- Stops the platter of a rotary table from lifting off its seat, while letting it turn.
- Datum: the lower end face of the housing's boss, a flat ring from 68 to 98 mm across.
- The platter's journal, 68 mm across, ends 0.5 mm above that face. It has four M6 threads on a 55 mm circle and turns with this part.
- Lift is to be held near 0.04 mm, and the owner must be able to reset it after wear.
- A drift has to pass up the middle to knock out a Morse 3 taper; the socket's lower opening is about 20 mm.
- With the table upright and loaded, about 600 N pulls on one edge.
- Oil drips down from the journal; coolant is about.
- 600 a year.

The part turns with the journal and rubs lightly on the iron boss, so I turn a flat ring from C45. It is 90 mm across, which laps the boss by 11 mm all round, and 8 mm thick.

The lift has to be adjustable, so the plate does not seat on the journal directly. Four M6 screws through 6.6 mm holes pull it up. Between them, on the same 55 mm circle, four M6 set screws push against the journal's end. They bridge the gap of about 0.54 mm and fix the running clearance at 0.04 mm. After wear the owner backs them off a little and tightens the others again, with no shims to grind.

The middle hole is 26 mm, wider than the socket's 20 mm opening, so a drift passes freely. The edges of the rim and of the middle hole are broken by 0.5 mm.

The model, in build123d:

```python
"""Retaining plate. z = 0 is its underside; its top, z = 8, runs 0.04 mm below the boss's end face."""

from math import cos, radians, sin
from build123d import *

EDGE = 0.5
CLEAR = {4: 4.5, 5: 5.5, 6: 6.6, 8: 9, 10: 11, 12: 13}
RETAINER_D, RETAINER_T, RETAINER_HOLE, RETAINER_PCD = 90, 8, 26, 55
DOWN = (Align.CENTER, Align.CENTER, Align.MAX)


def polar(r, angle, about=(0, 0)):
    return about[0] + r * cos(radians(angle)), about[1] + r * sin(radians(angle))


def ring_of(circle, count, start=0):
    return [polar(circle / 2, start + k * 360 / count) for k in range(count)]


def hole(d, depth, above=0):
    """A plain hole down from each current location."""
    with Locations((0, 0, above)):
        Cylinder(d / 2, depth + above, align=DOWN, mode=Mode.SUBTRACT)


def stepped(start, *steps, bore=False):
    """The outline (r, z) of steps (diameter, end[, chamfer]), with every standing edge broken."""
    way, points = -1 if bore else 1, []
    for k, (d, end, *own) in enumerate(steps):
        r, c = d / 2, own[0] if own else EDGE
        first = c and (k == 0 or way * (d - steps[k - 1][0]) > 2 * c)
        last = c and (k == len(steps) - 1 or way * (d - steps[k + 1][0]) > 2 * c)
        points += [(r - way * c, start), (r, start + c)] if first else [(r, start)]
        points += [(r, end - c), (r - way * c, end)] if last else [(r, end)]
        start = end
    return points


def section(outside, inside=None):
    """The half section between two outlines (r, z), ready to revolve."""
    inside = inside or [(0, outside[0][1]), (0, outside[-1][1])]
    return Face(Wire.make_polygon([(r, 0, z) for r, z in outside + inside[::-1]]))


RETAINER_SCREWS = ring_of(RETAINER_PCD, 4)
JACK_SCREWS = ring_of(RETAINER_PCD, 4, 45)
RETAINER, RETAINER_BORE = stepped(0, (RETAINER_D, RETAINER_T)), stepped(0, (RETAINER_HOLE, RETAINER_T), bore=True)

with BuildPart() as plate:
    revolve(section(RETAINER, RETAINER_BORE))
    with Locations(*[(*p, RETAINER_T) for p in RETAINER_SCREWS]):
        hole(CLEAR[6], RETAINER_T)
    with Locations(*[(*p, RETAINER_T) for p in JACK_SCREWS]):
        hole(6, RETAINER_T)

result = plate.part
```
